- Keeps grinding dust out of the motor room in a robot's forearm, between a cast rim and a moulded cover.
- Datum: the cover's rear edge on the rim's centreline, 5 mm forward of the rim's own rear end; x forward along the rim, y across.
- The cover's edge is 3 mm wide and follows a 392 × 111 mm rectangle. Round each of six screws its wall reaches 8 mm from the screw.
- The screws stand at x 9, 205 and 385, y ±50. Under each, a foot of the cover, 7.6 mm across, holds the cover 1.4 mm off the rim.
- The opening in the casting starts 49 mm either side of the centreline. Under the screws, bosses carry the metal further in: to 7 mm from each end screw and 5 mm from each middle one.
- The cover is thin and must not bow between screws, which are up to 196 mm apart. It comes off for service.
- 0 to 40 °C; 300 a year.

With screws so far apart, the seal must be soft, or the cover would lift between them. I use closed-cell foam, which keeps dust out at low pressure and springs back after service.

The feet fix the gap at 1.4 mm. A 2 mm sheet is therefore squeezed by 30%, however hard the screws are tightened.

The frame is 392 × 111 mm outside. Its long sides are 6.5 mm wide, so the cover's 3 mm edge lands on foam and the frame stops at the casting's opening. The ends are 9 and 7 mm wide, up to the screw centres. Round each screw the foam widens to a radius of 8 mm, to meet the wall there. At the middle screws the metal ends 5 mm from the screw, short of the wall, so only 1.1 mm of foam is squeezed inside the hole: the seal's narrowest place. The holes are 7.8 mm, which lets the feet through to bear on metal.

A laser cuts it from sheet with no tool to pay for.

The part in build123d (millimetres):

```python
"""Forearm gasket."""

import math
from build123d import *

Z = Vector(0, 0, 1)


def on(place, points, z=0):
    return tuple((place * Pos(x, y, z)).position for x, y in points)


def rect(x0, x1, y0, y1, r=0):
    return [(x0, y0, r), (x1, y0, r), (x1, y1, r), (x0, y1, r)]


COVER_GASKET = (2, 1.4)
COVER_WALL = 3
HOUSING_HALF = 56
COVER_LENGTH = 392
COVER_HOLES = [(x, y) for x in (9, 205, COVER_LENGTH - 7) for y in (-50, 50)]
COVER_FOOT = 7.6
NOTCH_R = 5


def sketch(corners, place=Pos(), inset=0):
    """A face inside corners (x, y, radius), drawn in by inset."""
    points = [Vector(c[0], c[1]) for c in corners]
    if sum(a.cross(b).Z for a, b in zip(points, points[1:] + points[:1])) < 0:
        return sketch(corners[::-1], place, inset)
    bends = []
    for k, corner in enumerate(corners):
        into, out = (points[k] - points[k - 1]).normalized(), (points[(k + 1) % len(points)] - points[k]).normalized()
        turn = math.atan2(into.cross(out).Z, into.dot(out))
        inward = Z.cross(into + out).normalized()
        tip = points[k] + inward * (inset / math.cos(turn / 2))
        r = max(corner[2] - math.copysign(1, turn) * inset, min(corner[2], 3)) if len(corner) > 2 and corner[2] else 0
        run = r * abs(math.tan(turn / 2))
        bends.append((tip - into * run, tip + inward * math.copysign(r / math.cos(turn / 2) - r, turn), tip + out * run))
    edges = []
    for (start, middle, end), (following, _, _) in zip(bends, bends[1:] + bends[:1]):
        if (end - start).length > 1e-6:
            edges.append(Edge.make_three_point_arc(start, middle, end))
        if (following - end).length > 1e-6:
            edges.append(Edge.make_line(end, following))
    return place * Face(Wire(edges))


def plate(corners, t, round_holes=(), windows=()):
    with BuildPart() as part:
        extrude(sketch(corners), t)
        for d, points in round_holes:
            with Locations(*on(Pos(), points, t)):
                Hole(d / 2)
        for window in windows:
            extrude(sketch(window), t, mode=Mode.SUBTRACT)
    return part.part


half, t = HOUSING_HALF - 0.5, COVER_GASKET[0]
with BuildPart() as gasket:
    add(plate(rect(0, COVER_LENGTH, -half, half, 3), t))
    with BuildPart(mode=Mode.SUBTRACT):
        extrude(sketch(rect(9, COVER_LENGTH - 7, 6.5 - half, half - 6.5)), t)
        with Locations(*on(Pos(), COVER_HOLES, t)):
            Hole(NOTCH_R + COVER_WALL)
    with Locations(*on(Pos(), COVER_HOLES, t)):
        Hole(COVER_FOOT / 2 + 0.1)

result = gasket.part
```
